Servo motor, rear bearing housing. Front face is z 0, rearward positive; x across, y up.

- Front: spigot 80.92, 2.5 high. M5 tie screws at (±38.4, ±22), heads below z 60.
- Bearing 35 x 11, z 50.8 to 61.8: 157 N radial, 180 N rearward. A 22 mm circlip passes behind.
- Retainer: M3 at radius 22; 30, 150, 270 degrees.
- Back face z 65: M3 at (±31.5, 0); M4 earth screw (-10.1, 27.7); 12 mm lead bush (10.5, 26.2); four M4 at radius 33, 45 degrees.
- Cover: 77 bore over z 60 to 65, O-ring 74 x 1.5.
- Flat connector plate, 54 x 73, at y 41.5, centred on z 31.3. M3 (along, across): (15, -24), (-10, 9), (22.8, 1), (-23.6, -7.7). Plugs pass under it.

IP54, with flange sealant on the front joint and sealing thread lock on all screws but the earth screw. 6,000 yearly.

Bearing, front register and cover neck share one axis, while leads need a large room inside. An A380 die casting gives that room, with 1.3 degrees of core draft. The 81 mm register and the bearing seat are then turned in one chucking.

The seat is 34.99 mm, 0.01 tight, and 9.8 long. The bearing therefore stands 1.2 mm proud, where the retainer can centre on it and clamp it. A lip with a 29 mm hole takes the rearward thrust and lets the circlip through.

Tie holes are cored from both ends and meet halfway, with 9 mm counterbores 8 deep for the heads. The neck is 76.94 mm with a 74.6 mm groove floor, which squeezes the 1.5 mm O-ring by a fifth. On top, a milled pad has an opening for the plugs and a groove 1.5 deep round it for a 2 mm cord, squeezed by a quarter when the plate lies metal to metal. The plate's four M3 holes lie outside that cord, and all but the one at (15, -24) break through the roof, which is 5.2 to 6.2 mm thick there. The thread lock on their screws has to seal them.

The model, in FreeCAD:

```python
"""Rear housing."""

import FreeCAD as App
import Part
from FreeCAD import Vector
from math import atan2, cos, degrees, radians, sin, sqrt, tan

FLANGE = 89
AXIS_H = FLANGE / 2
SHIELD_L = 49
STACK_L = 40
RING_L = 18
HOUSING_L = 60
STACK_AT = SHIELD_L
RING_AT = STACK_AT + STACK_L
HOUSING_AT = RING_AT + RING_L
HOUSING_HALF = 45.4
PAD_HALF = 28.5
HOUSING_DRAFT = 0.65
CORE_DRAFT = 1.3
STOCK = 0.5  # on the cast faces that are machined
LEAD = 0.5  # lead-in chamfers
PITCH = {3: 0.5, 4: 0.7, 5: 0.8}
CLEAR = {3: 3.4, 4: 4.5, 5: 5.5}
TIE_X = 38.4
TIE_Y = 22
TIE_SINK = 8
TIE_SINK_D = 9
TIES = [(i * TIE_X, j * TIE_Y) for i, j in ((1, 1), (-1, 1), (-1, -1), (1, -1))]
LOBES = [(y, x) for x, y in TIES]  # the four lobes without a tie screw
REAR_BEARING = (15, 35, 11, 21.4)
JOINT_D = 81
REGISTER_L = 2.7
LEDGE_L, PAD_H, ROOF_H, ROOM_R = 4, 41.5, 36.5, 39.7
NECK_D, NECK_H, NECK_PLAY, WALL = 77, 5, 0.06, 4
BACK = HOUSING_L + NECK_H
HUB_Z, HUB_R, REAR_LIP_D, HUB_FACE_R = 52, 21.5, 29, 34.3
GROOVE_D, GROOVE_W, GROOVE_Z = 74.6, 2, HOUSING_L + 1
PILOT_DEEP = 1
CLAMP_GAP = 0.2
REAR_SEAT_L = REAR_BEARING[2] - PILOT_DEEP - CLAMP_GAP  # the outer ring stands proud of the hub: it centres the retainer, which clamps it
RETAINER_R = 22
RETAINER_ANGLES = (30, 150, 270)
WINDOW = (10.5, 26.2)
WINDOW_D = 12
COVER_SCREW_R = 33
BEARING_TIGHT = 0.01
ARM_SCREW_R = 31.5
PLATE_AT = 138.3
GASKET_GROOVE_W = 2.7
GASKET_GROOVE_DEEP = 1.5
OPENING_INSET = 2.6
OPENING_DEEP = 11
GASKET_X, GASKET_Y, GASKET_R = 18.8, 25, 8
CONNECTORS = [(-12.3, -19), (12.3, 19)]  # power, signal
PLATE_SCREWS = [(15, -24), (-10, 9), (22.8, 1)]
BASE_HOLES = 22.6


def polar(r, angle):
    return r * cos(radians(angle)), r * sin(radians(angle))


DIAGONALS = (45, 135, 225, 315)
COVER_SCREWS = [polar(COVER_SCREW_R, a) for a in DIAGONALS]
RETAINER_SCREWS = [polar(RETAINER_R, a) for a in RETAINER_ANGLES]
ARM_SCREWS = [(ARM_SCREW_R, 0), (-ARM_SCREW_R, 0)]
EARTH = polar(29.5, 110)
BASE_SCREWS = [(x + i * BASE_HOLES / 2, y + j * BASE_HOLES / 2) for x, y in CONNECTORS for i in (-1, 1) for j in (-1, 1)]
THROUGH_SCREW = BASE_SCREWS.pop(1)  # this one goes on into the housing and is the plate's fourth screw


def all_round(quarter):
    half = quarter + [(-x, y, r) for x, y, r in reversed(quarter) if x]
    return half + [(x, -y, r) for x, y, r in reversed(half) if y]


def rear_corners(half):
    """Crowned sides between two lobes, recessed corners, square pads above and below."""
    return all_round([(half + 0.6, 0, 65), (half - 2.7, 15.5, 1.5), (half, 17.8, 3), (half, half - 16.5, 7),
                      (36.5, half - 16.5, 2), (PAD_HALF, 37, 2), (PAD_HALF, AXIS_H, 2)])


GASKET_CORNERS = [(x, y, GASKET_R) for x, y in ((-GASKET_X, -GASKET_Y), (5, -GASKET_Y), (GASKET_X, -15), (GASKET_X, GASKET_Y), (5.5, GASKET_Y), (-GASKET_X, -12.5))]


def inset(corners, by):
    """An outline that runs anticlockwise, drawn in all round."""
    points, moved = [Vector(x, y, 0) for x, y, _ in corners], []
    for k, (p, corner) in enumerate(zip(points, corners)):
        a, b = (points[k - 1] - p).normalize(), (points[(k + 1) % len(points)] - p).normalize()
        inward = by if b.cross(a).z > 0 else -by  # recessed corners move the other way
        q = p + (a + b).normalize() * (inward / sin(a.getAngle(b) / 2))
        moved.append((q.x, q.y, corner[2] - inward))
    return moved


def corner_arcs(corners):
    """Start, middle and end of the arc at each corner; the corner itself where it is sharp."""
    points, arcs = [Vector(c[0], c[1], 0) for c in corners], []
    for k, (corner, p) in enumerate(zip(corners, points)):
        r = corner[2] if len(corner) > 2 else 0
        a, b = (points[k - 1] - p).normalize(), (points[(k + 1) % len(points)] - p).normalize()
        half = a.getAngle(b) / 2
        arcs.append([p + a * (r / tan(half)), p + (a + b).normalize() * (r / sin(half) - r), p + b * (r / tan(half))] if r else [p])
    return arcs


def outline(corners, plane):
    arcs, edges = [[plane.multVec(p) for p in arc] for arc in corner_arcs(corners)], []
    for arc, following in zip(arcs, arcs[1:] + arcs[:1]):
        if len(arc) == 3:
            edges.append(Part.Arc(*arc).toShape())
        edges.append(Part.LineSegment(arc[-1], following[0]).toShape())
    return Part.Wire(edges)


def section(*corners):
    """Half a section (r, z), to be revolved about z."""
    return Part.Face(outline(corners, App.Placement(Vector(0, 0, 0), App.Rotation(Vector(1, 0, 0), 90))))


def blind_hole(d, depth, drill, drill_depth):
    """A tapped or reamed hole that goes down from z = 0 and ends in the drill's point."""
    return section((0, 0), (d / 2, 0), (d / 2, -depth), (drill / 2, -depth), (drill / 2, -drill_depth),
                   (0, -drill_depth - drill / 2 * tan(radians(20)))).revolve(Vector(0, 0, 0), Vector(0, 0, 1), 360)


def tapped(m, depth):
    return blind_hole(m, depth, m - PITCH[m], depth + 3 * PITCH[m])


def groove(place, width, z):
    """Outline of a round-ended groove from the room outward to this place."""
    end = Vector(place[0], place[1], 0)
    along = Vector(end).normalize() * (width / 2)
    across = Vector(-along.y, along.x, 0)
    up = Vector(0, 0, z)
    start, end = end * 0.8 + up, end + up
    return Part.Wire([
        Part.LineSegment(start - across, end - across).toShape(),
        Part.Arc(end - across, end + along, end + across).toShape(),
        Part.LineSegment(end + across, start + across).toShape(),
        Part.Arc(start + across, start - along, start - across).toShape(),
    ])


def mouth(by, z):
    """Outline of the lead room, drawn in: round, with a flat roof and rounded corners."""
    r, roof, corner = ROOM_R - by, ROOF_H - by, 6 - by
    y = roof - corner
    x = sqrt((r - corner) ** 2 - y ** 2)
    radial = Vector(x, y, 0).normalize()
    middle = Vector(x, y, 0) + (radial + Vector(0, 1, 0)).normalize() * corner
    right = [Vector(p.x, p.y, z) for p in (radial * r, middle, Vector(x, roof, 0))]
    left = [Vector(-p.x, p.y, z) for p in right]
    return Part.Wire([
        Part.Arc(right[0], right[1], right[2]).toShape(),
        Part.LineSegment(right[2], left[2]).toShape(),
        Part.Arc(left[2], left[1], left[0]).toShape(),
        Part.Arc(left[0], Vector(0, -r, z), right[0]).toShape(),
    ])


def boss(r1, r2, height, place, z, turn=0):
    """A cone with its seam on the side away from the z axis, or turned from there."""
    x, y = place
    base = Vector(x, y, z)
    return Part.makeCone(r1, r2, height, base).rotated(base, Vector(0, 0, 1), degrees(atan2(y, x)) + turn)


def level(z):
    return App.Placement(Vector(0, 0, z), App.Rotation())


def rear_housing_casting():
    shoulder, floor, seat = HOUSING_L - WALL, BACK - WALL, REAR_BEARING[1] / 2 - 0.3
    hub = HUB_Z - STOCK

    # lead room, with the bearing hub, its ribs and the screw bosses
    room = Part.makeLoft([mouth(0, -STOCK), mouth((shoulder + STOCK) * tan(radians(CORE_DRAFT)), shoulder)], True, True)
    room = room.makeFillet(1, [e for e in room.Edges if e.CenterOfMass.z > shoulder - 0.01])
    room = room.fuse(Part.makeCone(33.4, 33, floor - shoulder, Vector(0, 0, shoulder))).removeSplitter()
    # the seams lie where hub, bosses and wall run into each other, so that no edge of the floor is split
    bosses = [boss(HUB_R, HUB_R + 0.6, 11, (0, 0), hub, RETAINER_ANGLES[0])]
    bosses += [boss(4.4, 5, 11, place, hub, 180) for place in RETAINER_SCREWS]
    bosses += [boss(4.4, 5, 11, EARTH, hub)]
    bosses += [boss(4, 4.4, 6, place, shoulder) for place in COVER_SCREWS + ARM_SCREWS]
    foot, top = 2.5 / 2, 2.5 / 2 + 6 * tan(radians(3))
    rib = Part.Face(Part.makePolygon([Vector(25, -foot, shoulder), Vector(25, foot, shoulder), Vector(25, top, shoulder + 6),
                                      Vector(25, -top, shoulder + 6), Vector(25, -foot, shoulder)])).extrude(Vector(10, 0, 0)).toNurbs()
    ribs = [rib.rotated(Vector(0, 0, 0), Vector(0, 0, 1), a) for a in RETAINER_ANGLES]
    room = room.cut(bosses + ribs).removeSplitter()
    room = room.makeFillet(0.8, [e for e in room.Edges if abs(e.CenterOfMass.z - floor) < 0.01])
    length = shoulder - 1
    room = room.fuse([Part.makeLoft([groove((x, y), 4.2, -STOCK),
                                     groove((x, y), 4.2 - 2 * length * tan(radians(1.2)), length - STOCK)], True, True)
                      for x, y in LOBES if y < 0]).removeSplitter()

    corners = rear_corners(HOUSING_HALF)
    drafted = inset(corners, (HOUSING_L - 1 + STOCK) * tan(radians(HOUSING_DRAFT)))
    bevelled = inset(drafted, (1 + STOCK) * tan(radians(30)))
    casting = Part.makeLoft([outline(corners, level(-STOCK)), outline(drafted, level(HOUSING_L - 1)),
                             outline(bevelled, level(HOUSING_L + STOCK))], True, True)
    # the pad for the connector plate lies behind a ledge
    side = App.Placement(Vector(-PAD_HALF - 1, 0, 0), App.Rotation(Vector(0, 1, 0), Vector(0, 0, 1), Vector(1, 0, 0)))
    behind = Part.Face(outline([(PAD_H + 0.9, LEDGE_L - STOCK), (AXIS_H + 1, LEDGE_L - STOCK), (AXIS_H + 1, BACK), (PAD_H + 0.2, BACK)], side))
    casting = casting.cut(behind.extrude(Vector(2 * (PAD_HALF + 1), 0, 0)))
    casting = casting.fuse(Part.makeCone(NECK_D / 2 + 0.6, NECK_D / 2 + 0.35, NECK_H, Vector(0, 0, HOUSING_L + STOCK))).removeSplitter()
    casting = casting.cut(room)
    lip = HUB_Z + REAR_SEAT_L - STOCK
    casting = casting.cut(section((0, hub), (seat, hub), (seat - 0.55, lip, 0.8), (REAR_LIP_D / 2 - 0.3, lip),
                                  (REAR_LIP_D / 2 - 0.65, BACK + STOCK), (0, BACK + STOCK)).revolve(Vector(0, 0, 0), Vector(0, 0, 1), 360))
    # cored lobes; the pins of the tie screw holes meet halfway
    for x, y in TIES:
        casting = casting.cut(Part.makeCone(2.5, 1.7, HOUSING_L / 2 + STOCK, Vector(x, y, -STOCK)))
        casting = casting.cut(Part.makeCone(1.7, 2.5, HOUSING_L / 2 + STOCK, Vector(x, y, HOUSING_L / 2)))
        casting = casting.cut(Part.makeCone(TIE_SINK_D / 2 - 0.7, TIE_SINK_D / 2 - 0.3, TIE_SINK, Vector(x, y, HOUSING_L - TIE_SINK + STOCK)))
    return casting.removeSplitter()


joint, neck, seat, lip = JOINT_D / 2, (NECK_D - NECK_PLAY) / 2, (REAR_BEARING[1] - BEARING_TIGHT) / 2, HUB_Z + REAR_SEAT_L
pad = App.Placement(Vector(0, PAD_H, PLATE_AT - HOUSING_AT), App.Rotation(Vector(0, 0, 1), Vector(1, 0, 0), Vector(0, 1, 0)))

# joint face and register, hub face, bearing seat, back face, and the neck with its O-ring groove
machined = section((FLANGE, 0), (joint + 0.4, 0), (joint, 0.4), (joint, REGISTER_L), (HUB_FACE_R, REGISTER_L),
                   (HUB_FACE_R, HUB_Z), (seat + LEAD, HUB_Z), (seat, HUB_Z + LEAD), (seat, lip), (REAR_LIP_D / 2, lip),
                   (REAR_LIP_D / 2, BACK), (neck - LEAD, BACK), (neck, BACK - 1), (neck, GROOVE_Z + GROOVE_W),
                   (GROOVE_D / 2, GROOVE_Z + GROOVE_W), (GROOVE_D / 2, GROOVE_Z), (neck, GROOVE_Z), (neck, HOUSING_L),
                   (FLANGE, HOUSING_L)).revolve(Vector(0, 0, 0), Vector(0, 0, 1), 360)
housing = rear_housing_casting().common(machined)
housing = housing.cut(Part.makeBox(FLANGE, 10, HOUSING_L, Vector(-FLANGE / 2, PAD_H, LEDGE_L)))

for x, y in TIES:
    housing = housing.cut(Part.makeCylinder(CLEAR[5] / 2, HOUSING_L + STOCK, Vector(x, y, -STOCK)))
    housing = housing.cut(Part.makeCylinder(TIE_SINK_D / 2, TIE_SINK, Vector(x, y, HOUSING_L - TIE_SINK)))
for d, places in ((3, [*RETAINER_SCREWS, *ARM_SCREWS]), (4, [*COVER_SCREWS, EARTH]), (WINDOW_D, [WINDOW])):
    for x, y in places:
        housing = housing.cut(Part.makeCylinder(d / 2, BACK - HUB_Z, Vector(x, y, HUB_Z)))
hole = tapped(3, 7.5)
for x, y in [*PLATE_SCREWS, THROUGH_SCREW]:
    housing = housing.cut(hole.transformed((pad * App.Placement(Vector(x, y, 0), App.Rotation())).toMatrix()))

# terminal opening over the plugs, and the groove round it
opening = Part.Face(outline(inset(GASKET_CORNERS, OPENING_INSET), pad)).extrude(Vector(0, -OPENING_DEEP, 0))
outer, inner = [Part.Face(outline(inset(GASKET_CORNERS, by), pad)).extrude(Vector(0, -GASKET_GROOVE_DEEP, 0))
                for by in (-GASKET_GROOVE_W / 2, GASKET_GROOVE_W / 2)]
housing = housing.cut(opening).cut(outer.cut(inner))

result = housing.removeSplitter()
Part.show(result)
```
